A laser cutter's cabin needs its top front frame bar, 3,200 mm long. The posts under it, at x 375, 1,414, 2,190 and 3,160, end 80 below the roof, and the side walls begin 220 behind its front face. Measured from its left end (x) and front face (y), its top holds M5 screws for front skins at x 160, 320, 500, 1,300, 2,300, 2,850 and 3,170, y 25; for roof sheets at x 300, 1,480, 1,720 and 2,900, y 208; and for a fixed leaf at x 1,000 and 1,340, y 128. A console arm has four M8 bolts on a 100 circle round x 200, y 128, at 45 degrees to the bar's length. The base of an 80 kg sliding door, covered from above, is tapped M8 at x 2,330 and 2,530, y 93 and 163; the door's closing edge rolls on the bar at x 1,466 to 2,126, y 29 to 41. A cable rises through 20 mm bushes at x 3,100, y 168. We need 120 a year.

The posts and side walls leave a space 220 deep and 80 high, which a hollow section of 220 x 80 x 5 fills. It is sawn to length, drilled in a jig and painted with its weldment.

The door hangs between posts 970 apart. Its 785 N at mid-span makes 190 N m, or about 2 MPa, so the screws settle the wall. Five millimetres gives an M5 six turns, and all skin, roof and leaf holes are tapped straight into it.

The arm's four holes are 9 mm clear, so that its M8 bolts can reach a thicker tapped plate inside the section. The door base hides its screws from above, so they are driven upward: 9 mm holes in the top wall, and 16 mm holes below them that pass the 13 mm heads. The cable hole goes through both walls. The strip on which the door rolls has no holes.

The model, in CadQuery:

```python
"""Front head. x = 0 is its left end, and y = 0 and z = 0 are the middle of its section, so its front face is y = -110 and its top z = 40.
The constants are places in the cabin: x from the cabin's middle, y from the front skin's outer face, 2 ahead of the bar."""

import math
import cadquery as cq

SKIN = 2
SKIN_SCREW_IN = 27
FRONT_SCREW_X = (-1440, -1280, -1100, -300, 700, 1250, 1570)
SILL = (220, 60, 5)
HEAD_RAIL = (220, 80, 5)
FRONT_HALF = 1600
ROOF_Y0, ROOF_SCREW_X, ROOF_SCREW_IN = 192, (120, 1300), 18
LEAF_RAIL_Y = 130
LEAF_SPACER_X = (-600, -260)
LEAF_BASE_SCREWS = [(x, y) for x in (730, 930) for y in (95, 165)]
ARM_AT = (-1400, 130)
ARM_BOLT_CIRCLE = 100
ROOF_CABLE_HOLE = (1500, 170)
SIDES = (1, -1)
CLEAR = {3: 3.4, 4: 4.5, 5: 5.5, 6: 6.6, 8: 9, 10: 11, 12: 13.5, 16: 17.5}


def grid(firsts, seconds):
    return [(a, b) for a in firsts for b in seconds]


def on_circle(d, angles):
    return [(d / 2 * math.cos(math.radians(a)), d / 2 * math.sin(math.radians(a))) for a in angles]


def hollow(section, length):
    """A length of hollow section from the origin along x."""
    w, h, wall = section
    centered = (False, True, True)
    bore = cq.Workplane("XY").box(length, w - 2 * wall, h - 2 * wall, centered=centered).edges("|X").fillet(wall)
    return cq.Workplane("XY").box(length, w, h, centered=centered).edges("|X").fillet(2 * wall).cut(bore)


FRONT_SCREWS = [(x, SKIN_SCREW_IN) for x in FRONT_SCREW_X]
ROOF_HOLES_X = [s * x for s in SIDES for x in ROOF_SCREW_X]
ARM_BOLTS = [(ARM_AT[0] + x, ARM_AT[1] + y) for x, y in on_circle(ARM_BOLT_CIRCLE, (45, 135, 225, 315))]


def on_front_rail(z):
    """A workplane at height z on the rail that takes places in the cabin."""
    return cq.Workplane("XY", origin=(FRONT_HALF, -SKIN - SILL[0] / 2, z))


w, h, wall = HEAD_RAIL
rail = (
    hollow(HEAD_RAIL, 2 * FRONT_HALF)
    .copyWorkplane(on_front_rail(h / 2))
    .pushPoints(FRONT_SCREWS + grid(ROOF_HOLES_X, [ROOF_Y0 + ROOF_SCREW_IN]))
    .hole(5, wall)
    .pushPoints(grid(LEAF_SPACER_X, [LEAF_RAIL_Y]))
    .hole(5, wall)
    .pushPoints(ARM_BOLTS + LEAF_BASE_SCREWS)
    .hole(CLEAR[8], wall)
    .pushPoints([ROOF_CABLE_HOLE])
    .hole(20, h)
)
# these four are driven from inside the cabin
rail = rail.cut(on_front_rail(-h / 2).pushPoints(LEAF_BASE_SCREWS).circle(16 / 2).extrude(wall))

result = rail
```
